- Carries one corner of a transformer's core and coils from a clamp down to a rubber mount.
- Datum: the mount bolt's axis, at the top of the rubber pad. The clamp lies toward +y.
- Clamp: a 5 mm steel web whose face is at y = 24. It stands from pad level to 40 above it, and runs from x = -34 to x = 36.
- Mount: a pad 48 square below; a rubber washer 30 across above; an M10 bolt in a steel tube 16 across. The tube must not touch this part, or the rubber is bypassed.
- Load: 1 kN down when the unit is set down hard, and steady vibration at 120 Hz for years.
- Indoors, warm, varnished and baked with the core.
- 800 a year, plus as many of the opposite hand.

A flat sole alone would do for strength, but not comfortably. With 1 kN at 24 from the clamp, a plate 56 x 4 sees 24,000 / 149 = 161 MPa right at its joint, and that joint vibrates for years.

So one edge of the sole is bent up as a gusset. It is 40 high at the clamp, the full height of the web, and falls to 20 at the toe. In plain bending the stress drops to about 14 MPa, without a second piece to cut and position.

The part is 4 mm S235, laser cut, folded once, and welded to the clamp along the edges of sole and gusset. The sole is 48 deep, like the pad, and runs 8 past it on the gusset's side. That puts the bend outside the pad, so the whole pad bears on a flat.

The hole is 20, leaving 2 all round the steel tube, so the mount touches the foot only through rubber.

CAD program (CadQuery, mm):

```python
"""Right clamp foot. Sole with a gusset bent up at its -x edge; its +y edges are welded to the clamp. Origin: under the bolt hole."""

import cadquery as cq

FRAME_T = 4
CLAMP_T = 5
PAD_W = 48
MOUNT_Y = 107
SPACER_D = 16
MOUNT_HOLE = SPACER_D + 4
STRIP_W = 150
CORE_DROP = 16  # the core hangs this far below the clamp feet
LINER_T = 3
CLAMP_Y = STRIP_W / 2 + LINER_T  # the web's inner face
CLAMP_BACK = CLAMP_Y + CLAMP_T  # its outer face
CLAMP_WAIST_H = 56
CLAMP_FOOT_W, CLAMP_FOOT_D, GUSSET_H, GUSSET_TOE = 56, 48, CLAMP_WAIST_H - CORE_DROP, 20

heel = MOUNT_Y - CLAMP_BACK
toe, back = heel - CLAMP_FOOT_D, PAD_W / 2 - CLAMP_FOOT_W
bend = 2 * FRAME_T  # outer bend radius; the inner one is FRAME_T

foot = (
    cq.Workplane("XZ", origin=(0, heel, 0))
    .moveTo(PAD_W / 2, 0)
    .lineTo(back + bend, 0)
    .tangentArcPoint((back, bend), relative=False)
    .lineTo(back, GUSSET_H)
    .lineTo(back + FRAME_T, GUSSET_H)
    .lineTo(back + FRAME_T, bend)
    .tangentArcPoint((back + bend, FRAME_T), relative=False)
    .lineTo(PAD_W / 2, FRAME_T)
    .close()
    .extrude(CLAMP_FOOT_D)
)
gusset_corner = (
    cq.Workplane("YZ", origin=(back, 0, 0))
    .polyline([(toe, GUSSET_TOE), (heel - 2 * FRAME_T, GUSSET_H), (toe, GUSSET_H)])
    .close()
    .extrude(FRAME_T)
)
mount_hole = cq.Workplane("XY").circle(MOUNT_HOLE / 2).extrude(FRAME_T)

result = foot.cut(gusset_corner).cut(mount_hole)
```
